We need a contact that takes an unstripped wire pushed into it from above, cuts through the insulation and keeps a gas-tight grip on the copper. Eight sit in every network socket: 8,000,000 a year.

The wire is solid copper, 23 to 26 AWG (0.57 to 0.40 mm), with insulation up to 1.4 mm. It is pushed down with about 20 N and comes to rest with its centre about 3.6 mm above the board. A plastic cap closes the space 5.8 mm above the board. Plastic walls support the contact's flat faces.

The board is 1.2 mm thick with a plated hole of 0.7 mm for each contact. The contact must stand square by itself until it is soldered. Neighbours in a row are 2.6 mm apart, offset by 0.8 mm across the row. Each carries 1.5 A and must accept 20 terminations over the range of wires.

The grip has to survive 20 wires, so the tines must stay elastic. I stamp the blade from phosphor bronze 0.4 thick and tin plate it.

The slot is 0.32 wide, narrower than the thinnest copper at 0.40. It is also 0.8 of the thickness, which the punch can bear. It ends 2.5 above the board, so the wire at 3.6 has about 0.9 of spring length below it. A V-shaped mouth, about 1.6 wide between its rounded tips, leads the wire in and cuts the insulation.

The blade is 3 wide, and its tines taper toward the mouth. I allow 40 N to notch the thickest wire. That happens where the slot starts, above the place where the wire comes to rest, so the lever counts from there.

With a V only 1.1 deep, measured to its point before the tips are rounded, the slot would start 4.9 above the board. If it also ended at 2, the lever would be 2.74 and the stress 40 × 2.74 / (0.4 × 1.31² / 6) = about 960 MPa. Phosphor bronze of spring temper yields at roughly 600 to 700 MPa, so such tines would take a set and might not grip 20 wires. The V is therefore 2.2 deep by the same measure, and the slot starts 4 above the board. The lever is 1.34 and the tine 1.24 wide at the slot's root, which gives 40 × 1.34 / (0.4 × 1.24² / 6) = about 520 MPa. That stays elastic, but needs the spring temper. The price is a stiffer grip on the wire at rest, with 0.94 of spring length below it instead of 1.44.

At a pitch of 2.6 the blades overlap, but the 0.8 offset leaves 0.4 between faces. The tail, 0.65 × 0.4, measures 0.76 across corners. It bites into the 0.7 hole and holds the blade square for soldering. Radii of 0.2 between tail and shoulders would catch on the hole's rim and stop the blade about 0.1 above the board. The shoulders have a relief notch on each side of the tail instead, and rest on the board. It is 0.2 deep and, for the punch's sake, as wide as the slot.

The part in CadQuery (millimetres):

```python
"""IDC blade."""

import cadquery as cq

PLAY = 0.1
BOARD_T = 1.2
TAIL_OUT = 0.6
IDC_W = 3
IDC_T = 0.4
IDC_L = 5.8
IDC_TAIL = 0.65
IDC_RELIEF_W = 0.32
IDC_RELIEF_H = 0.2
IDC_R = 0.2
IDC_SLOT = 0.32
IDC_SLOT_END = 2.5
IDC_ROOT = 2  # where the taper starts
IDC_MOUTH_W = 1.8
IDC_MOUTH_L = 2.1


def blade_outline():
    """The right half of an IDC blade, from its tail to the point of its V-shaped mouth. The tail's corners bite into the board's hole, which
    keeps the blade square until it is soldered. A notch on each side of the tail lets the shoulders rest on the board.
    The tapered tine stays elastic up to the 40 N with which it notches a 23 AWG conductor at the top of the slot."""
    tail, relief = -BOARD_T - TAIL_OUT, IDC_TAIL / 2 + IDC_RELIEF_W
    return [(IDC_TAIL / 2, tail), (IDC_TAIL / 2, IDC_RELIEF_H), (relief, IDC_RELIEF_H), (relief, 0), (IDC_W / 2, 0), (IDC_W / 2, IDC_ROOT), (IDC_MOUTH_W / 2, IDC_L), (0, IDC_L - IDC_MOUTH_L - PLAY)]


right = blade_outline()
left = [(-x, y) for x, y in reversed(right[:-1])]
slot = (
    cq.Workplane("XY")
    .center(0, IDC_L)
    .slot2D(2 * (IDC_L - IDC_SLOT_END), IDC_SLOT, 90)
    .extrude(IDC_T, both=True)
)
blade = (
    cq.Workplane("XY")
    .polyline(right + left)
    .close()
    .extrude(IDC_T / 2, both=True)
    .edges("|Z")
    # All corners are rounded but the V's point and the relief notches
    .filter(lambda edge: abs(edge.Center().x) > IDC_W / 4 or edge.Center().y < -BOARD_T)
    .fillet(IDC_R)
    .cut(slot)
)

result = blade
```
